Where a robot arm stands on its cart, bolts and a turning seam must be covered. Two equal pieces close round the foot after the arm is in place; this is one of them. z is measured up from the mounting face, in mm.

- Foot: flange 232 in diameter and 22 thick, with M4 threads in its rim at z = 16, at 60 and 120 degrees for this piece. Above it a barrel of 166.
- M10 screw heads stand on the flange, out to 111 from the axis and up to z = 32.
- From z = 110 upward the arm turns, 165 in diameter. The cover must reach past this seam without touching.
- A loose ring, 298 outside, lies round the flange with its top at z = 9. The cover holds it down.
- Wiped daily; no load but a hand's push.
- 100 pieces a year.

The cover must close from the side round a finished arm, so it is half a ring, with 0.3 mm between the halves. PA12 powder printing needs no tool and allows an inward lip at the top and a thick foot below. The piece is filled and painted.

Outside it tapers from 250 mm at z = 9 to 218 at z = 141. The wall is about 3 mm. Below z = 24 it thickens inward to a 232.6 bore that locates on the flange, and there the heads of the M4 screws sink into 8.4 mm counterbores, with over 4 mm of nylon under them.

The top lip reaches in to 170 mm diameter, which leaves 2.5 mm round the turning arm and hides the seam 31 mm below the rim. The bottom edge rests on the loose ring and keeps it down.

CAD program (CadQuery, mm):

```python
"""Foot shroud."""

import math
import cadquery as cq

FOOT_FLANGE = 232
FOOT_BARREL = 166
SHROUD = ((250, 9), (218, 141))  # diameter, height over the mounting face
CLEARANCE = {2: 2.4, 2.5: 2.9, 3: 3.4, 4: 4.5, 5: 5.5, 6: 6.6, 8: 9, 10: 11, 12: 13.5}

SHROUD_SCREWS = (60, 120, 240, 300)

(wide, low), (narrow, high) = SHROUD
outer_corner = (narrow / 2, high)
inner_corner = (narrow / 2 - 2.6, high - 3)
points = [
    (wide / 2, low),
    outer_corner,
    (FOOT_BARREL / 2 + 2, high),
    (FOOT_BARREL / 2 + 2, high - 3),
    inner_corner,
    (FOOT_FLANGE / 2 + 3.2, low + 22),
    (FOOT_FLANGE / 2 + 0.3, low + 15),
    (FOOT_FLANGE / 2 + 0.3, low),
]
section = (
    cq.Sketch()
    .polygon(points + points[:1])
    .vertices(cq.selectors.NearestToPointSelector((*outer_corner, 0)))
    .fillet(9)
    .reset()
    .vertices(cq.selectors.NearestToPointSelector((*inner_corner, 0)))
    .fillet(6)
    .reset()
)

# two halves close round the foot
half_space = cq.Workplane("XY").box(300, 150, 150, centered=(True, False, False)).translate((0, 0.15, 0))
part = cq.Workplane("XZ").placeSketch(section).revolve(360, (0, 0, 0), (0, 1, 0)).intersect(half_space)

for angle in SHROUD_SCREWS[:2]:
    out = cq.Vector(math.cos(math.radians(angle)), math.sin(math.radians(angle)), 0)
    seat = cq.Plane(origin=out * (wide / 2) + cq.Vector(0, 0, 16), xDir=(0, 0, 1), normal=out)
    part = (
        part.copyWorkplane(cq.Workplane(seat))
        .pushPoints([(0, 0)])
        .cboreHole(CLEARANCE[4], 8.4, 4, depth=10.3)
    )

result = part
```
